- The moving rod of an electric press: 150 mm of stroke, up to a million strokes a year. Positions run rearward from its tool face.
- Tools: four M6 screws on a 22 mm circle and a 5 mm centre pin.
- Guide: a preloaded ball spline nut for a 32 mm shaft, with six rows of balls in R2 grooves on a 32.8 mm circle, in pairs 30° apart every 120°. Twist at most 0.2°.
- Nut holder: front face at 255, bore 28 mm, with three radial M6 threads at 262.5, at 90°, 205° and 335°.
- A ball screw enters from the rear. Its 19.85 mm end bush runs inside the ram and comes as near as 106 mm to the tool face, the screw's tip 103 mm.
- Jam load 5,280 N in either direction, with 4.7 N m.
- Dust and some oil; 300 a year.

Twist is the hard limit, so the ram is cut from the hardened, ground spline shaft that comes matched to its nut; the preload then leaves no play. Only the ends and the bore are machined.

- **Rear spigot, 27.98 x 15 mm:** it centres the ram in the holder, while the shoulder in front of it takes the pressing force.
- **Three countersinks:** they lie 0.2 mm nearer the shoulder than the holder's threads, so cone-pointed screws draw the shoulder tight. In a pull each carries 5,280 / 3 = 1,760 N. The spigot keeps about 274 mm² there, or 19 MPa.
- **Bore, 20 mm:** gun-drilled and honed for the screw's bush. It is 200 mm deep, so the hone can run out 36 mm beyond the bush's way.
- **Tool face:** M6 threads 12 mm deep and a 5 mm hole 8 mm deep. The bore ends 64 mm behind the face, and 1.4 mm remains between a thread and the nearest groove.

CAD program (build123d, mm):

```python
"""Ram. A length of the hardened and ground shaft that comes with the spline nut."""

import functools
import math
from build123d import *

FRONT = (0, -1, 0)
REAR = (0, 1, 0)
RIGHT = (1, 0, 0)
STROKE = 150
FRONT_OVERTRAVEL = 4
SLIP = 0.02
PITCH = {2.5: 0.45, 3: 0.5, 4: 0.7, 5: 0.8, 6: 1}
PILOT_L = 12
SLEEVE_L = 85
SLEEVE_Y = -PILOT_L
FRONT_STOP_Y = SLEEVE_Y + SLEEVE_L
FRONT_STOP_T = 5
RAM_D, RAM_Y, RAM_EDGE = 32, -23, 0.4
TOOL_PCD, TOOL_THREAD, TOOL_PILOT = 22, 6, 5
TOOL_DEPTH, TOOL_PILOT_DEPTH = 12, 8
GROOVE_R, GROOVE_CIRCLE = 2, 32.8
GROOVE_ANGLES = [ridge + side for ridge in (30, 150, 270) for side in (-15, 15)]
RAM_SEAT, RAM_BORE, RAM_BORE_L = 15, 20, 200
RAM_LOCK = 6
RAM_LOCK_DRAW = 0.2
RAM_LOCK_PILOT = (2, 2.5)
RAM_LOCK_ANGLES = (90, 205, 335)  # uneven, so that the ram fits its holder one way only
HOLDER_LOCK = 7.5
HOLDER_Y = FRONT_STOP_Y + FRONT_STOP_T + STROKE + FRONT_OVERTRAVEL
RAM_L = HOLDER_Y + RAM_SEAT - RAM_Y
NUT_D = 28


def across(y=0):
    """The plane across the axis at y, with x to the right and its own y upward."""
    return Plane.XZ.offset(-y)


def facing(point, way, x_dir=None):
    """The place at point whose z axis points that way."""
    return Location(Plane(origin=point, z_dir=way, x_dir=x_dir or (REAR if abs(way[0]) == 1 else RIGHT)))


def on_circle(d, angles):
    return [(d / 2 * math.cos(math.radians(a)), d / 2 * math.sin(math.radians(a))) for a in angles]


def on_face(points, y, way, z=0):
    """Places for holes or screws in a face across the axis that looks that way."""
    return [facing((u, y, z + v), way) for u, v in points]


def on_round(d, y, angles):
    """Places on a cylinder about the axis that look outward."""
    return [facing((x, y, z), (x, 0, z), REAR) for x, z in on_circle(d, angles)]


QUARTERS = (0, 90, 180, 270)
TOOL_HOLES, GROOVES = on_circle(TOOL_PCD, QUARTERS), on_circle(GROOVE_CIRCLE, GROOVE_ANGLES)
RAM_LOCK_SEATS = on_round(NUT_D, HOLDER_Y + HOLDER_LOCK - RAM_LOCK_DRAW - RAM_Y, RAM_LOCK_ANGLES)


def section(outside, inside=(), start=0, edge=0.4, axis=Axis.Y):
    """Half section of a turned piece. Steps are (diameter, where it ends[, chamfer]); every outer corner is chamfered."""

    def run(steps):
        points, at = [], start
        for d, to, *chamfered in steps:
            points += [(d / 2, along, chamfered[0] if chamfered else edge) for along in (at, to)]
            at = to
        return points

    outline = run(outside) + run(inside or [(0, outside[-1][1])])[::-1]
    points = []
    for k, (r, along, size) in enumerate(outline):
        here = Vector(r, along)
        come, go = here - Vector(outline[k - 1][:2]), Vector(outline[(k + 1) % len(outline)][:2]) - here
        size = min(size, round(0.4 * min(come.length, go.length), 1))
        if r and size and come.cross(go).Z > 0:
            points += [here - come.normalized() * size, here + go.normalized() * size]
        else:
            points.append(here)
    with BuildSketch(Plane.XY if axis == Axis.Y else Plane.XZ) as half:
        Polygon(*[(p.X, p.Y) for p in points], align=None)
    return half.sketch


@functools.cache
def hole(*steps, point=False, mouth=0):
    """What drills take out below z = 0. Steps are (diameter, depth)."""
    outline, top = [(0, 0)], 0
    for d, depth in steps:
        outline += [(d / 2, -top), (d / 2, -depth)]
        top = depth
    if mouth:
        outline[1:2] = [(steps[0][0] / 2 + mouth, 0), (steps[0][0] / 2, -mouth)]
    with BuildPart() as cutter:
        with BuildSketch(Plane.XZ):
            Polygon(*outline, (0, -top - 0.3 * d * point), align=None)
        revolve(axis=Axis.Z)
    return cutter.part


def tapped(d, depth):
    return hole((d, depth), (d - PITCH[d], depth + 3 * PITCH[d]), point=True)


with BuildPart() as ram:
    revolve(section([(RAM_D, RAM_L - RAM_SEAT), (NUT_D - SLIP, RAM_L)], edge=RAM_EDGE), Axis.Y)
    with BuildSketch(across()):
        with Locations(*GROOVES):
            Circle(GROOVE_R)
    extrude(amount=RAM_L, dir=REAR, mode=Mode.SUBTRACT)
    with Locations(facing((0, RAM_L, 0), REAR)):
        add(hole((RAM_BORE, RAM_BORE_L), point=True, mouth=0.8), mode=Mode.SUBTRACT)
    with Locations(*RAM_LOCK_SEATS):
        add(hole(RAM_LOCK_PILOT, point=True, mouth=(RAM_LOCK - RAM_LOCK_PILOT[0]) / 2), mode=Mode.SUBTRACT)
    with Locations(facing((0, 0, 0), FRONT)):
        add(hole((TOOL_PILOT, TOOL_PILOT_DEPTH), point=True), mode=Mode.SUBTRACT)
    with Locations(*on_face(TOOL_HOLES, 0, FRONT)):
        add(tapped(TOOL_THREAD, TOOL_DEPTH), mode=Mode.SUBTRACT)

result = ram.part
```
